- Closes an air actuator, holds its spring down, lets in pilot air and carries a position sensor. Heights are from the housing's rim.
- Housing: M36 x 1 inside thread, 9 deep, 38 mm outside. Loose cups inside end at -19.5 and must be trapped, not pressed.
- Spring: 30.5 outside, 20.5 inside, from -19.6 to 5.5; up to 1,420 N.
- Piston hub: 6.9 mm, top at 5.2, with a 4.5 x 1.5 O-ring at 3.3 for a 7.0 bore. It must be stopped after 0.8, where it pushes up with as much as 970 N, and takes air through its end.
- Pilot fitting: M5, 7 mm hexagon, with gasket.
- Sensor: smooth barrel 4 x 30, face at -18.1, cable upward. It is set by hand, locked, and drawn out upward.
- The spring's room must breathe.
- It may rise 25 mm above the rim; 2,000 a year.

Hub, spring and sensor all want the middle. The hub takes the axis, in a boss 10 mm across, with the M5 port straight above it. The sensor stands 7.2 mm off the axis, between the boss and the spring's inside.

The cap is turned from 6061-T6, then milled, drilled, tapped and anodised. Its ceiling is 6.5 mm thick, enough for an M4 cross hole whose set screw locks the sensor. The top lies at 12, 0.1 mm above the sensor's end when its face is at the right height, which gives a reference for setting it by hand.

The hub's bore ends at 6.0 in a shoulder, which stops the stroke at 0.8 mm. A skirt reaches down to -19.3, 0.2 mm above the cups, and its 31.6 mm bore clears the spring.

A 2 mm side hole vents the spring's room. Two 4.8 mm holes in the top take a pin spanner, and a 9 mm recess takes the pilot fitting's gasket.

The model, in FreeCAD:

```python
"""Cap, with its origin at the housing's rim. Heights named _Z count from the valve's base, 88 mm lower."""

import FreeCAD as App
import Part
from FreeCAD import Vector
from math import radians, tan

BREAK = 0.3  # broken edges
PITCH = 1  # of the M36 thread
RELIEF_W = 2  # thread reliefs
CYLINDER_D, CYLINDER_Z, SEAM_Z, TOP_Z, CORNER_R = 38, 35.5, 88, 100, 1.5
FLOOR_T = 3
CAP_THREAD, CAP_THREAD_L = 36, 9  # M36 x 1
CAP_T, SKIRT_ID, BOSS_D, BOSS_H = 6.5, 31.6, 10, 5
AIR_D = 5
SPOT_D = 9
SPOT_H = 0.7
AIR_DEPTH = 6
PIN_D = 4.8
PIN_AT = 13.8
PIN_DEPTH = 4
SET_D, SET_Z, VENT_D, VENT_Z = 4, 96.3, 2, 91.8
SET_DRILL = 3.3
SET_OVERRUN = 5
STAGES = 4
HUB_D = 7
PISTON_T = 3.5
UNDER, OVER = 0.5, 1.1  # room below and above a piston, valve shut
CUP_FLOOR = 3.2
CUP_PLAY = 0.2
HUB_LEAD = 0.7
HUB_ANGLE = 30
SENSOR_D, SENSOR_AT = 4, 7.2
SENSOR_PLAY = 0.1
HUB_MOUTH = HUB_D + 2 * HUB_LEAD * tan(radians(HUB_ANGLE))
STAGE = UNDER + PISTON_T + OVER + CUP_FLOOR
PISTON_Z = [CYLINDER_Z + FLOOR_T + UNDER + i * STAGE for i in range(STAGES)]
CUP_Z = [z + PISTON_T + OVER for z in PISTON_Z[:-1]]
SKIRT_Z = CUP_Z[-1] + STAGE + CUP_PLAY
DOWN = Vector(0, 0, -1)


def section(*corners):
    """Half section of a turned shape, from (diameter, height) corners."""
    points = [Vector(d / 2, 0, z) for d, z in corners]
    return Part.Face(Part.makePolygon(points + points[:1]))


def turned(*corners):
    """Solid of revolution about Z, from (diameter, height) corners."""
    return section(*corners).revolve(Vector(0, 0, 0), Vector(0, 0, 1), 360)


def rim(piece, d, z):
    """The circular edge of that diameter at that height."""
    return [e for e in piece.Edges if isinstance(e.Curve, Part.Circle) and abs(2 * e.Curve.Radius - d) < 1e-3 and (e.Curve.Center - Vector(0, 0, z)).Length < 1e-3]


def point(d, angle=140):
    """Height of a drill's point."""
    return d / 2 / tan(radians(angle / 2))


def drilled(d, depth, angle=140):
    """A drilled hole that enters at the origin and runs toward -Z."""
    return turned((0, 0), (d, 0), (d, -depth), (0, -depth - point(d, angle)))


def relief(thread):
    """Diameter of a fine thread's relief groove."""
    return thread - 1.5 * PITCH


def side_hole(z):
    """Placement of a side hole in the cap: square to the line of the top holes, aimed at the sensor."""
    return App.Placement(Vector(-SENSOR_AT, -CYLINDER_D / 2, z - SEAM_Z), App.Rotation(Vector(1, 0, 0), 90))


top, end, neck, thread = TOP_Z - SEAM_Z, SKIRT_Z - SEAM_Z, relief(CAP_THREAD), BREAK - CAP_THREAD_L
ceiling, lead = top - CAP_T, (CAP_THREAD - neck) / 2
boss = ceiling - BOSS_H

cap = turned((SKIRT_ID, end), (neck, end), (neck, thread), (CAP_THREAD, thread + lead), (CAP_THREAD, -RELIEF_W), (neck, -RELIEF_W), (neck, 0),
             (CYLINDER_D, 0), (CYLINDER_D, top), (AIR_D, top), (AIR_D, top - AIR_DEPTH), (HUB_D, top - AIR_DEPTH), (HUB_D, boss + HUB_LEAD),
             (HUB_MOUTH, boss), (BOSS_D, boss), (BOSS_D, ceiling), (SKIRT_ID, ceiling))
cap = cap.makeFillet(CORNER_R, rim(cap, CYLINDER_D, top))
cap = cap.makeChamfer(BREAK / 2, rim(cap, CYLINDER_D, 0))

cap = cap.cut(Part.makeCylinder(SPOT_D / 2, SPOT_H, Vector(0, 0, top), DOWN))
for x in (PIN_AT, -PIN_AT):
    cap = cap.cut(drilled(PIN_D, PIN_DEPTH).translated(Vector(x, 0, top)))

sensor_r = (SENSOR_D + SENSOR_PLAY) / 2
sensor = Vector(-SENSOR_AT, 0, top)
cap = cap.cut(Part.makeCylinder(sensor_r, CAP_T, sensor, DOWN))
cap = cap.cut(Part.makeCone(sensor_r + BREAK, sensor_r, BREAK, sensor, DOWN))

set_hole = side_hole(SET_Z).toMatrix()
cap = cap.cut(drilled(SET_DRILL, CYLINDER_D / 2 + SET_OVERRUN).transformed(set_hole))
cap = cap.cut(Part.makeCylinder(SET_D / 2, CYLINDER_D / 2, Vector(0, 0, 0), DOWN).transformed(set_hole))
vent = side_hole(VENT_Z).toMatrix()
cap = cap.cut(Part.makeCylinder(VENT_D / 2, CYLINDER_D / 2, Vector(0, 0, 0), DOWN).transformed(vent))

result = cap.removeSplitter()
Part.show(result)
```
